In each of a rover's three claws, a screw moves this slider 11 mm along the claw, and three rods from it swing the fingers. Nine a year. Datum: claw axis, slider's mid-plane.

The housing has a 30 mm bore with three slots, 12.4 wide, at 120°. Below it, a 24 mm well reaches from 4 to 26 under the closed slider's mid-plane, round a 20.4 core in its last 10. The palm stops the open slider 4 above mid-plane. From the palm a 20.4 collar hangs down 6, with a groove round it, 24 across and 6.8 deep into the palm; inside the collar a boss stands 2 proud.

The brass nut is 9 across and 8 long, with a 12 × 1.5 flange and a snap ring 6 behind the flange's face. Rod eyes, 6 thick, sit on 3 mm pins at radius 27. A 3 × 2 magnet at 85° trips the end switches. Force: 140 N, 300 N at peak, possibly all on one rod. Sand must not reach the screw.

Sand and the one-rod case shape this part. I print it in PA12 powder and ream the seats of nut and pins.

A disc, 29.4 across and 8 thick, runs in the bore with 0.3 a side. Three arms, 12 wide, run in the slots and stop it turning with the screw. Each arm forks round a rod with a 6.5 gap. If one pin takes 300 N, its two cheeks of 2.75 see 300 / (3 × 5.5) = 18 MPa. The arm itself, 7.2 thick, sees more where it leaves the disc, 13.6 from the pin: 300 × 13.6 / (12 × 7.2² / 6) = 39 MPa. Printed PA12 breaks at about 48, so the arm bears the peak, but with only a fifth in hand: it is the weak spot.

The nut is sunk 2 to clear the palm's boss. Its flange pushes on one side of the nylon and its snap ring pulls on the other, so the press fit carries no thrust.

Sleeves, 23.4 outside and 21 inside, cover the screw: 21 long downward and 6.5 upward. When the claw is shut the upper one still overlaps the collar by 1.4; when it is open the lower one is still 10 deep in the well. The 0.3 a side round them is no seal, though: finer grains can still reach the screw, so the part as drawn misses that need. Dry lubricant, to which they hardly stick, only slows the wear. Two felt rings, 3 high, must close the gaps: one, 18 inside and 21 outside, in place of the collar's last 3, and one, 21 inside and 24 outside, in place of the lower sleeve's last 3. Both then rub over the whole stroke, the upper one with 1.4 of its height when the claw is shut. The housing's drain and key holes, which open into the well, must be plugged too.

The model, in build123d:

```python
"""Slider."""

import math
from build123d import *

LEAD_IN = 0.3
HOUSING_BORE_R = 15
PIVOT_R = 44
FINGER_W = 12
FINGER_GAP = 6.5
SLIDER_PIN_R = 27
SLIDER_T = 8
PIN_PRINTED = 2.97                                                         # the pins' seats are printed under and reamed
SLEEVE_D, SLEEVE_WALL, SLEEVE_PLAY, SLEEVE_BACK, SLEEVE_FRONT, COLLAR_L = 23.4, 1.2, 0.3, 21, 6.5, 6      # a telescope keeps coarse sand off the screw
COLLAR_D = SLEEVE_D - 2 * (SLEEVE_WALL + SLEEVE_PLAY)
THRUST_BOSS = 2
NUT_D = 9
NUT_FLANGE_D = 12
NUT_FLANGE_T = 1.5
NUT_RING_Z = 6                                                             # from the flange's face to the snap ring, which takes the pull
MAGNET_D = 3
MAGNET_T = 2
HALL_ANGLE = 85
CLAW_NUT_Z = SLIDER_T / 2 - THRUST_BOSS
ADD, CUT = Mode.ADD, Mode.SUBTRACT
ON = (Align.CENTER, Align.CENTER, Align.MIN)
ACROSS_Y = Plane((0, 0, 0), (0, 0, 1), (0, 1, 0))    # its z is y; points are (z, x)


def block(x0, x1, y0, y1, z0, z1, mode=ADD):
    with Locations(((x0 + x1) / 2, (y0 + y1) / 2, (z0 + z1) / 2)):
        Box(abs(x1 - x0), abs(y1 - y0), abs(z1 - z0), mode=mode)


def boss(d, z0, z1, at=((0, 0),), plane=Plane.XY, mode=ADD):
    with Locations(*[plane.location * Pos(x, y, min(z0, z1)) for x, y in at]):
        Cylinder(d / 2, abs(z1 - z0), align=ON, mode=mode)


def hole(d, z0, z1, at=((0, 0),), plane=Plane.XY):
    boss(d, z0, z1, at, plane, CUT)


def cone(d0, d1, z0, z1, at=((0, 0),), plane=Plane.XY, mode=CUT):
    if z0 > z1:
        d0, d1, z0, z1 = d1, d0, z1, z0
    with Locations(*[plane.location * Pos(x, y, z0) for x, y in at]):
        Cone(d0 / 2, d1 / 2, z1 - z0, align=ON, mode=mode)


def seat(d, mouth, end, at=((0, 0),), plane=Plane.XY):
    """A bore with a lead-in at its mouth."""
    hole(d, mouth, end, at, plane)
    cone(d + 2 * LEAD_IN, d, mouth, mouth + math.copysign(LEAD_IN, end - mouth), at, plane)


def band(bore, outside, z0, z1, mode=ADD):
    revolve(profile((bore / 2, z0), (outside / 2, z0), (outside / 2, z1), (bore / 2, z1)), Axis.Z, mode=mode)


def profile(*points):
    """Half a section (radius, height) to revolve about z."""
    with BuildSketch(Plane.XZ) as section:
        Polygon(*points, align=None)
    return section.sketch


with BuildPart() as arm:
    block(0, SLIDER_PIN_R, -FINGER_W / 2, FINGER_W / 2, -3.6, 3.6)
    boss(7.2, -FINGER_W / 2, FINGER_W / 2, [(0, SLIDER_PIN_R)], ACROSS_Y)
    block(SLIDER_PIN_R - 4.5, PIVOT_R, -FINGER_GAP / 2, FINGER_GAP / 2, -SLIDER_T, SLIDER_T, CUT)
    hole(PIN_PRINTED, -FINGER_W / 2, FINGER_W / 2, [(0, SLIDER_PIN_R)], ACROSS_Y)
with BuildPart() as slider:
    boss(2 * (HOUSING_BORE_R - 0.3), -SLIDER_T / 2, SLIDER_T / 2)
    chamfer(slider.edges().filter_by(GeomType.CIRCLE), LEAD_IN)
    with PolarLocations(0, 3):
        add(arm.part)
    band(SLEEVE_D - 2 * SLEEVE_WALL, SLEEVE_D, -SLIDER_T / 2 - SLEEVE_BACK, SLIDER_T / 2 + SLEEVE_FRONT)
    band(COLLAR_D - 2 * (SLEEVE_WALL + SLEEVE_PLAY), SLEEVE_D - 2 * SLEEVE_WALL, SLIDER_T / 2 - COLLAR_L - SLEEVE_PLAY, SLIDER_T / 2, CUT)
    band(NUT_FLANGE_D, SLEEVE_D, -SLIDER_T / 2 - 2, -SLIDER_T / 2)
    hole(COLLAR_D, CLAW_NUT_Z, SLIDER_T / 2)                        # room for the palm's boss
    seat(NUT_FLANGE_D + 0.4, CLAW_NUT_Z, CLAW_NUT_Z - NUT_FLANGE_T)
    hole(NUT_FLANGE_D + 0.4, -SLIDER_T / 2 - 2, CLAW_NUT_Z - NUT_RING_Z)      # room for the nut's snap ring
    hole(NUT_D, -SLIDER_T / 2, SLIDER_T / 2)
    hole(MAGNET_D + 0.2, HOUSING_BORE_R - 0.5 - MAGNET_T, HOUSING_BORE_R, plane=Plane.YZ.rotated((0, 0, HALL_ANGLE)))

result = slider.part
```
